A high-purity gas regulator joins its cylinder line through a 1/2 inch metal-gasket face seal. This nut pulls the two sealing faces together.

- 3,000 a year, one per regulator.
- It turns freely on the regulator's stainless inlet gland and can't come off. It is slipped on before the gland is welded.
- Datum is the gland's sealing face. A collar of 20 mm diameter ends 4.8 mm behind it; the neck behind that is 15.2 mm.
- The line's stainless end has a 7/8-14 UNF male thread, starting 4.8 mm behind its own sealing face. A hexagon follows at 19 mm.
- Gas at 360 bar proof pressure acts on a 14.5 mm circle and parts the faces with 5.9 kN, besides the gasket's squeeze.
- Helium must be able to escape at the gasket for a leak test with the joint tight.
- No grease. -20 to +65 °C.
- The panel lies 21 mm from the axis.

Stainless threads gall when they are tightened dry, and grease is ruled out. The nut is therefore turned from 316 and silver-plated.

Its 15.5 mm back bore runs on the 15.2 mm neck but can't pass the 20 mm collar. The ring of contact is 125 mm², so 5.9 kN of gas force presses on it at 47 MPa. The back wall is 3.4 mm thick.

The mouth reaches 14.2 mm past the gland's sealing face. That covers 9.4 mm of the male thread, less the gasket's thickness, and still stops short of the hexagon. A 3.15 mm relief behind the thread gives the threading tool room to run out.

The hexagon is 27 mm across flats. The weakest section is in the relief, where the corners are turned back: about 190 mm², or 31 MPa from the gas.

Two 1.6 mm holes lie level with the gland's sealing face, so helium from a leaking gasket comes straight out through them.

CAD program (build123d, mm):

```python
"""Swivel nut. Its back end is at z = 0 and its mouth at the top; the gland's sealing face, the datum, lies at z = 8.2."""

from math import cos, radians, tan
from build123d import *

EDGE = 0.4
RELIEF_IN = 0.6
SEAL_THREAD = 22.23
SEAL_RELIEF = 3.15
COLLAR_L = 4.8
NUT_AF, NUT_L, NUT_BORE, NUT_MOUTH, NUT_ROUND = 27, 22.4, 15.5, 14.2, 3
NUT_WALL = NUT_L - NUT_MOUTH - COLLAR_L
TEST_D, TEST_Z = 1.6, 8.2  # leak-test holes
UP = (Align.CENTER, Align.CENTER, Align.MIN)


def rod(d, z0, z1, mode=Mode.ADD):
    """A round step on the axis."""
    with Locations((0, 0, z0)):
        Cylinder(d / 2, z1 - z0, align=UP, mode=mode)


def bore(d, z0, z1):
    rod(d, z0, z1, Mode.SUBTRACT)


def rims(builder, *places):
    """The round edges at each (diameter, z)."""
    rounds = builder.edges().filter_by(GeomType.CIRCLE)
    return [e for e in rounds for d, z in places if abs(2 * e.radius - d) < 1e-3 and abs(e.arc_center.Z - z) < 1e-3]


def corners(af):
    return af / cos(radians(30))


def hexagon(af, z0, z1, low=2 * EDGE, high=2 * EDGE):
    """A hexagon whose corners are turned back by low and high, at 30 degrees."""
    r, slope = corners(af) / 2, tan(radians(30))
    with BuildPart() as part:
        with BuildSketch(Plane.XY.offset(z0)):
            RegularPolygon(r, 6)
        extrude(amount=z1 - z0)
        with BuildSketch(Plane.XZ):
            Polygon((0, z0), (r - low, z0), (r, z0 + low * slope), (r, z1 - high * slope), (r - high, z1), (0, z1), align=None)
        revolve(axis=Axis.Z, mode=Mode.INTERSECT)
    return part.part


with BuildPart() as nut:
    rod(NUT_AF - EDGE, 0, NUT_ROUND)
    chamfer(rims(nut, (NUT_AF - EDGE, 0)), EDGE)
    add(hexagon(NUT_AF, NUT_ROUND, NUT_L, low=(corners(NUT_AF) - NUT_AF + EDGE) / 2))
    bore(NUT_BORE, 0, NUT_WALL)
    bore(SEAL_THREAD, NUT_WALL, NUT_L)
    bore(SEAL_THREAD + RELIEF_IN, NUT_WALL, NUT_WALL + SEAL_RELIEF)
    chamfer(rims(nut, (SEAL_THREAD, NUT_L), (NUT_BORE, 0)), EDGE)
    with Locations(Plane((0, 0, TEST_Z), z_dir=(0, 1, 0))):
        Hole(TEST_D / 2)

result = nut.part
```
